This is the foot of a tilting, swivelling desk monitor, 150,000 a year. Heights are from the desk, on the swivel axis. An acetal ring, 53 to 69 mm in radius, must lie in it on a sphere of 172 mm radius centred at 183; four 4 mm pegs on a 57 mm radius locate the ring. A retainer with a 10.4 mm bore turns about the axis under a spring and washer, which a 4.2 by 16 mm tapping screw holds at 34. Its two 8 mm pegs, opposite each other at 30 mm radius and reaching down to 10.6, must stop after 45 degrees each way, with up to 174 N on each. The monitor presses with 125 N, its centre of gravity up to 18 mm off the axis and 200 high, and must not tip on a 10 degree slope. Rubber feet have 6 mm stems. The footprint may be 270 mm square; beyond 100 mm radius, moving parts come down to 25.

Tipping sets the plan. With feet 107 mm out on both axes, 89 mm remain ahead of the centre of gravity, and a 10 degree slope uses 200 × tan 10° = 35 mm. That gives a plate of 240 by 238 mm, 17 mm high at its top, under the moving parts.

I mould it in ABS with 3 mm walls, open below. A ring of 83 mm radius rises to 28 mm and holds the spherical seat. Eight radial ribs and two round ones, about 1.6 mm thick, carry the seat's load outward without marking the top.

The post is 10 mm thick, tapering to 9.5, and stands in the seat with a cored hole for the screw. Two curved slots, 8.5 mm wide, go right through the seat, and their ends are the swivel stops: 174 N on 8 by 3 mm is 7 MPa. All openings lie along the draw, so the mould needs no slides.

The model, in CadQuery:

```python
"""Base."""

import math
import cadquery as cq

WALL = 3
RIB = 1.8
PLAY = 0.25
BASE, BASE_H, BASE_R, BASE_DRAFT, FOOT_H = (240, 238), 17, 8, 3, 1.5
RING_R = 83
RING_H = 28
BALL_R, BALL_Z = 170, 183  # the sphere under the monitor that slides on the acetal ring: radius, height of its centre
GLIDE_T = 2
GLIDE_PEG = (57, 4, 17)
SWIVEL = 45
FOOT_X, FOOT_STEM = 107, (6, 8)
POST_D, POST_H = 10, 34
PEG_R = 30
PEG_D = 8
FEET = [(sx * FOOT_X, sy * FOOT_X) for sy in (1, -1) for sx in (1, -1)]
SEAT_R = BALL_R + GLIDE_T
PEG_Z = BALL_Z - (SEAT_R**2 - PEG_R**2) ** 0.5 - WALL


def ball(radius, z=BALL_Z):
    return cq.Workplane("XZ", origin=(0, 0, z)).sphere(radius)


def cone(bottom, top, height, z, x=0, y=0):
    return cq.Workplane(obj=cq.Solid.makeCone(bottom, top, height, cq.Vector(x, y, z)))


def base_form(inset):
    outline = (
        cq.Sketch()
        .rect(BASE[0] - 2 * inset, BASE[1] - 2 * inset)
        .vertices()
        .fillet(BASE_R - inset)
    )
    return (
        cq.Workplane("XY", origin=(0, 0, FOOT_H))
        .placeSketch(outline)
        .extrude(BASE_H - FOOT_H - inset, taper=BASE_DRAFT)
        .faces(">Z")
        .edges()
        .fillet(3.5 - inset)
        .union(cone(RING_R - inset, RING_R - 1.5 - inset, RING_H - BASE_H, BASE_H - inset))
        .faces(">Z")
        .edges()
        .fillet(3.5 - inset)
        .cut(ball(SEAT_R + inset))
    )


def track(width, z):
    """Outline of an arc slot around +X."""
    c, s = math.cos(math.radians(SWIVEL)), math.sin(math.radians(SWIVEL))
    r = width / 2
    outer, inner = PEG_R + r, PEG_R - r
    return (
        cq.Workplane("XY", origin=(0, 0, z))
        .moveTo(outer * c, -outer * s)
        .threePointArc((outer, 0), (outer * c, outer * s))
        .threePointArc((PEG_R * c - r * s, PEG_R * s + r * c), (inner * c, inner * s))
        .threePointArc((inner, 0), (inner * c, -inner * s))
        .threePointArc((PEG_R * c - r * s, -PEG_R * s - r * c), (outer * c, -outer * s))
        .close()
        .val()
    )


# one rib runs through the middle, the others start at the inner ring
rib_plane = cq.Workplane("XY", origin=(0, 0, FOOT_H + 1.5))
ribs = rib_plane.rect(2 * BASE[0], RIB - 0.2).extrude(RING_H, taper=-0.5)
for start in (45, 225):
    ribs = ribs.union(
        rib_plane.polarArray(PEG_R + PEG_D + BASE[0] / 2, start, 90, 3)
        .rect(BASE[0], RIB - 0.2)
        .extrude(RING_H, taper=-0.5)
    )
# the round ribs start higher than the straight ones
round_z = 2 * (FOOT_H + 1.5)
for radius in (PEG_R + PEG_D, 62):
    ribs = ribs.union(
        cone(radius + 0.8, radius + 1.1, RING_H, round_z).cut(
            cone(radius - 0.8, radius - 1.1, RING_H, round_z)
        )
    )
for x, y in FEET:
    ribs = ribs.union(cone(5, 5.2, BASE_H, 2 * FOOT_H, x, y)).cut(
        cone(FOOT_STEM[0] / 2 - 0.2, FOOT_STEM[0] / 2 - 0.36, BASE_H, 2 * FOOT_H, x, y)
    )
ribs = ribs.intersect(base_form(WALL / 2))

seat = BALL_Z - SEAT_R
base = (
    base_form(0)
    .cut(base_form(WALL))
    .union(ribs)
    .union(cone(POST_D / 2, POST_D / 2 - 0.25, POST_H - seat + 1, seat - 1))
    .cut(cone(1.5, 1.7, POST_H - seat, seat))
)

# their ends stop the swivel
slot_w = PEG_D + 2 * PLAY
slot = cq.Workplane(
    obj=cq.Solid.makeLoft(
        [
            track(slot_w - 2 * 8 * math.tan(math.radians(0.5)), PEG_Z + 5 - 8),
            track(slot_w, PEG_Z + 5),
        ],
        True,
    )
)
for middle in (90, 270):
    base = base.cut(slot.rotate((0, 0, 0), (0, 0, 1), middle))

base = base.cut(
    cq.Workplane("XY", origin=(0, 0, GLIDE_PEG[2] - 1))
    .polarArray(GLIDE_PEG[0], 22.5, 360, 4)
    .circle(GLIDE_PEG[1] / 2 + 2 * PLAY)
    .extrude(8)
)

result = base
```
